- **Job:** bridges one pole of a 320 A, 600 V meter socket while the meter is changed, then opens again.
- **Datum:** y up from the meter's centre, z out from the back wall, control lowered.
- **Contacts:** two flat copper faces in one plane, at y = 27 to 49 and -49 to -27, flat from z = 39 to 61. The upper one's flared entry reaches down to y = 20.
- **Carrier:** a nylon slide with two 4 mm pegs, 3 mm long, at y = -45 and -3, z = 45. It rises 26.8 mm. The upper contact must be reached after 15 mm, and the lower one never left.
- **Spring:** a leaf centred on z = 56, held by two 3 mm rivets 10 mm apart. Their heads are 5.2 mm wide and stand proud on the contact side.
- **Load:** 320 A for the length of a meter change.
- **Quantity:** 30,000 a year, for left and right poles that mirror each other.

The job needs a short, thick conductor that slides flat, so I blank it from 4 mm copper and tin it. It measures 81 x 23 mm.

It runs from y = -69 to 12. Raised, it overlaps the upper contact by 11.8 mm and the lower one by 15.2 mm. Lowered, it stays about 8 mm from the upper flare. Its rear edge at z = 39.3 just clears the bend below the contacts' flat.

Beside a peg hole the current density is 320 / (18.8 x 4) = 4.3 A/mm². That is more than I want continuously, but acceptable for a meter change.

The peg holes are 4.2 mm, so the blade floats and beds flat on both contacts. The 3 mm pegs end below its contact face.

The rivet holes are centred at y = -13.4, half a stroke below the middle. The heads then travel only between y = -21 and 21 and never reach the contact flats. With plain through holes and no bends, the same blade serves both poles.

CAD program (CadQuery, mm):

```python
"""Bypass blade."""

from math import radians, sin
import cadquery as cq

TRAVEL = 75
CRANK_R = 22
STROKE = 2 * CRANK_R * sin(radians(TRAVEL / 2))
SLIDE_X = 52
SLIDE_T = 2.5
YOKE_Y = -STROKE / 2
BLADE_X, BLADE_T, BLADE_Z, BLADE_ENDS = SLIDE_X + SLIDE_T, 4, (39.3, 62.3), (-69, 12)
BLADE_PEGS, PEG_D = [(-45, 45), (-3, 45)], 4  # the blade floats on them and lies flat on the contacts
LEAF_Z = 56
LEAF_RIVETS, LEAF_RIVET_D = [(YOKE_Y - 5, LEAF_Z), (YOKE_Y + 5, LEAF_Z)], 3

blade = (
    cq.Workplane("YZ", origin=(BLADE_X, BLADE_ENDS[0], BLADE_Z[0]))
    .rect(BLADE_ENDS[1] - BLADE_ENDS[0], BLADE_Z[1] - BLADE_Z[0], centered=False)
    .extrude(BLADE_T)
    .edges("|X")
    .fillet(2)
)
for places, d in ((BLADE_PEGS, PEG_D), (LEAF_RIVETS, LEAF_RIVET_D)):
    holes = cq.Workplane("YZ", origin=(BLADE_X, 0, 0)).pushPoints(places).circle(d / 2 + 0.1).extrude(BLADE_T)
    blade = blade.cut(holes)

result = blade
```
